Air reaches each digit of a therapy glove through a small silicone tube. We need the fitting that takes it from the tube into the first bellows section.

1. Tube: 4 mm bore, 6.4 mm outside.
2. Bellows: a soft TPU neck, 7.6 mm bore, 9 mm outside and 7.5 mm long.
3. Datum: the middle of the fitting, X toward the bellows. The neck's end stops at x = 0.5 mm and the tube's end near x = -0.5 mm.
4. The neck is held from outside between x = 6 and 8 mm and must not collapse there. A frame leaves room 13 mm across around the fitting.
5. Air: +105 kPa or -55 kPa, up to 10 cm³ in a second.
6. Both sides are pushed on by hand, and come off for repair.
7. 100,000 a year.

The two sides hold very different bores, so each gets its own barb, back to back on a 9.5 mm collar that stops both.

The tube side has a 4.1 mm root and a 4.8 mm barb, which stretches the 4 mm bore by a fifth. Its tapered nose is back at 4.1 mm, so the tube starts easily. The bellows side is 7.7 mm with a barb of 8.1 mm, and reaches x = 7.5 mm to support the neck where it is held.

A 2.2 mm hole through the tube side leaves about 0.9 mm of wall at the barb's root. At 10 cm³/s the air moves through it at under 3 m/s, so it doesn't slow the digit. Between x = 1 and 2 mm the hole opens to 5 mm, which keeps the thicker side from becoming a solid lump that would sink.

It is moulded in ABS, split along the axis, with a core pin from each end.

The part in OpenSCAD (millimetres):

```openscad
// Inlet nipple.

$fn = 96;

root_r = 0.5;
neck_l = 7.5;
barb_d = 4.8;
barb_root = 4.1;
barb_l = 7;
air_bore = 2.2;
spigot_d = 7.7;
collar_d = 9.5;
collar_l = 1;
link_bore = 5;

function unit(v) = v / norm(v);

// The points of a fillet of radius r in the square corner between before and after.
function fillet_arc(before, corner, after, r, steps = 12) =
    let (u = unit(before - corner), v = unit(after - corner))
    [for (i = [0 : steps])
        let (a = 90 * i / steps)
        corner + r * (u * (1 - sin(a)) + v * (1 - cos(a)))];

function is_inside(before, corner, after) =
    cross(unit(corner - before), unit(after - corner)) > 0.9;

function rounded(corners, root) =
    let (last = len(corners) - 1)
    [for (i = [0 : last])
        let (
            corner = corners[i],
            before = corners[max(i - 1, 0)],
            after = corners[min(i + 1, last)],
            inside = root > 0 && i > 0 && i < last && is_inside(before, corner, after),
            step = min(norm(corner - before), norm(after - corner))
        )
        each inside ? fillet_arc(before, corner, after, min(root, 0.8 * step)) : [corner]];

// A solid about X from its (x, diameter) corners; the square inside ones are rounded by root, or as far as their step allows.
module turned(profile, root = 0) {
    half = rounded([for (p = profile) [p[0], p[1] / 2]], root);
    rotate([0, 90, 0])
        rotate_extrude()
            polygon(concat(
                [[0, profile[0][0]]],
                [for (p = half) [p[1], p[0]]],
                [[0, profile[len(profile) - 1][0]]]
            ));
}

// The corners of a barb for a 4 mm bore that begins at x and points to -X, from its tip.
function barb(x) = [
    [x - barb_l, barb_root],
    [x - 4, barb_d],
    [x - 3.5, barb_d],
    [x - 3.5, barb_root],
    [x, barb_root]
];

// The corners of a nipple's half that goes into a bellows' neck.
function spigot() = [
    [collar_l / 2, collar_d],
    [collar_l / 2, spigot_d],
    [3.5, spigot_d],
    [3.5, spigot_d + 0.4],
    [4, spigot_d + 0.4],
    [5.5, spigot_d],
    [neck_l - 0.5, spigot_d],
    [neck_l, spigot_d - 0.6]
];

module inlet_bore(reach) {
    turned([
        [-reach, air_bore + reach / 100],
        [1, air_bore],
        [2, link_bore],
        [reach, link_bore + reach / 50]
    ]);
}

difference() {
    turned(concat(barb(-collar_l / 2), [[-collar_l / 2, collar_d]], spigot()), root_r);
    inlet_bore(2 * neck_l);
}
```
